Every valve leaves the factory with three open G1/2 ports, and dirt in them would score its seats. Design a plug that keeps them closed in store and transit: 60,000 a year.

From the port's face inward there is a plain mouth, 21.2 mm in diameter and 2 deep, then the thread, whose crests stand at about 18.8, to 13 deep. The port's floor is at 16. The flat face round the mouth is 27.6 across on the smallest port.

It goes in by hand and must hold through handling. The fitter pulls it out with oily fingers and no tool, then throws it away, so it is used once and has to be cheap. There may be a film of oil in the port.

A throwaway piece in these numbers calls for injection moulding, and LDPE is soft enough to be pressed over a hard thread. Blue shows up against plated metal, so a forgotten plug is seen.

Two places grip. A land 21.5 mm across is pressed into the 21.2 mouth, and a cup tapered by 2 degrees a side wedges in the thread's crests down to about 8.5 mm. The land is 1.8 long, just short of the mouth's depth. The cup is 12 deep, so it stays 4 off the port's floor. It is hollow from outside with a 1.5 wall, which lets it give and keeps the moulding fairly even: only behind the land does the wall thicken, to about 2.5.

The flange is 27.5 across and 1.5 thick: it covers the mouth and stops the plug on the port's face. A tab 7.5 wide stands 3.75 out from the flange, for the fingers to pull. Nothing is undercut, so the mould opens straight.

The part in OpenSCAD (millimetres):

```openscad
// Dust plug.

$fn = 96;

EDGE = 0.4;
MOUTH_D = 21.2;  // plain lead that grips the dust plug
MOUTH_DEPTH = 2;
PLUG_D = 27.5;
PLUG_T = 1.5;
PLUG_MOUTH = 17.5;
PLUG_R = 0.8;
PLUG_WALL = 1.5;
PLUG_DEPTH = 12;
CUP_D = 19.4;  // the cup wedges in the crests of the thread
CUP_TAPER = 2;
PLUG_GRIP = 0.3;  // the land that is pressed into the port's mouth
LAND_L = MOUTH_DEPTH - 0.2;
TAB_W = 7.5;
TAB_REACH = 17.5;
TAB_R = 2;

eps = 0.01;

slope = tan(CUP_TAPER);
inside = CUP_D / 2 - PLUG_WALL;
floor = PLUG_WALL - PLUG_DEPTH;

// The arc of radius r that rounds the corner b on the way from a to c.
function rounded(a, b, c, r, steps = 24) =
    let (
        u = (a - b) / norm(a - b),
        v = (c - b) / norm(c - b),
        half = acos(u * v) / 2,
        centre = b + (u + v) / norm(u + v) * r / sin(half),
        from = b + u * r / tan(half) - centre,
        start = atan2(from[1], from[0]),
        sweep = sign(cross(v, u)) * (180 - 2 * half)
    )
    [for (i = [0 : steps])
        let (t = start + sweep * i / steps)
        centre + r * [cos(t), sin(t)]];

module room() {
    mouth = [PLUG_MOUTH / 2, PLUG_T];
    neck = [inside - MOUTH_DEPTH * slope, -MOUTH_DEPTH];
    corner = [inside + floor * slope, floor];
    lip = rounded([PLUG_D / 2, PLUG_T], mouth, neck, PLUG_R);

    rotate_extrude()
        polygon(concat(
            [[0, PLUG_T + eps], [lip[0][0], PLUG_T + eps]],
            lip,
            [neck],
            rounded(neck, corner, [0, floor], PLUG_R),
            [[0, floor]]
        ));
}

module flange() {
    linear_extrude(PLUG_T)
        offset(r = TAB_R) offset(delta = -TAB_R)  // corners of the tab
        offset(r = -TAB_R) offset(delta = TAB_R)  // roots of the tab
        union() {
            circle(d = PLUG_D);
            translate([-TAB_W / 2, 0]) square([TAB_W, TAB_REACH]);
        }
}

module land() {
    r = (MOUTH_D + PLUG_GRIP) / 2;

    rotate_extrude()
        polygon([
            [0, eps],
            [r, eps],
            [r, EDGE - LAND_L],
            [r - EDGE, -LAND_L],
            [0, -LAND_L]
        ]);
}

module cup() {
    rim = [CUP_D / 2, 0];
    corner = [CUP_D / 2 - PLUG_DEPTH * slope, -PLUG_DEPTH];

    rotate_extrude()
        polygon(concat(
            [[0, 0], rim],
            rounded(rim, corner, [0, -PLUG_DEPTH], PLUG_WALL + PLUG_R),
            [[0, -PLUG_DEPTH]]
        ));
}

module plug() {
    difference() {
        union() {
            flange();
            land();
            cup();
        }
        room();
    }
}

plug();
```
